A cross bar holds two columns of a gantry robot apart at one end of the machine. We need the piece that joins each end of the bar to its column.

- The bar is a 60 mm square steel tube with 3 mm wall. It is welded to your piece, centred, and your piece closes its end.
- The column face is 150 mm wide. It has four M6 threads on a 92 mm square, centred on the bar.
- Expect the welded bar to be up to 1 mm out at its ends.
- The fitter wants to push the bar's end off the column with screws while he aligns it.
- Worst load is 1,430 N along the bar, when the carriage brakes.

The machine stands indoors. We need 100 a year.

The piece has to spread a 60 mm tube onto threads 92 mm apart, so a flat plate does it: 120 mm square and 10 mm thick, laser-cut from S235, which welds to the tube without trouble.

Two screws on one side carry 715 N at 16 mm from the tube's wall. That is 11.4 N m on a 120 x 10 mm section, about 6 MPa, so strength doesn't set the thickness. The 10 mm gives the jacking threads a useful length.

The four screw holes are 8 mm for M6, which leaves 1 mm all round for the weldment's error; washers cover them. Four M6 threads at 46 x 96 mm take the jacking screws. They lie outside the tube, where a key reaches them, and their tips meet the column's face.

A 10 mm hole in the middle vents the tube while it is welded. The plate is tumbled after cutting, and painted with the bar.

The model, in build123d:

```python
"""Tie plate."""

from build123d import *

HEAD_R = 3
TIE_PLATE, TIE_PLATE_T, TIE_PITCH, TIE_JACK_PITCH = 120, 10, 92, (46, 96)
UP = (0, 0, 1)
UNDER = (Align.CENTER, Align.CENTER, Align.MAX)
SIDES = (-1, 1)


def corners(a, b=None):
    """The four corners of a centred rectangle or square."""
    return [(i * a / 2, j * (b or a) / 2) for i in SIDES for j in SIDES]


def facing(points, way):
    """A place at each point, with its z pointing that way."""
    return [Location(Plane(p, z_dir=way)) for p in points]


def drill(points, way, d, depth):
    """Holes into the face that looks that way."""
    with Locations(*facing(points, way)):
        Cylinder(d / 2, depth, align=UNDER, mode=Mode.SUBTRACT)


with BuildPart() as plate:
    with BuildSketch():
        RectangleRounded(TIE_PLATE, TIE_PLATE, HEAD_R)
    extrude(amount=TIE_PLATE_T)
    drill([(x, y, TIE_PLATE_T) for x, y in corners(TIE_PITCH)], UP, 8, TIE_PLATE_T)  # wide, for the weldment's tolerance
    drill([(x, y, TIE_PLATE_T) for x, y in corners(*TIE_JACK_PITCH)], UP, 6, TIE_PLATE_T)
    drill([(0, 0, TIE_PLATE_T)], UP, 10, TIE_PLATE_T)  # vents the tube for welding

result = plate.part
```
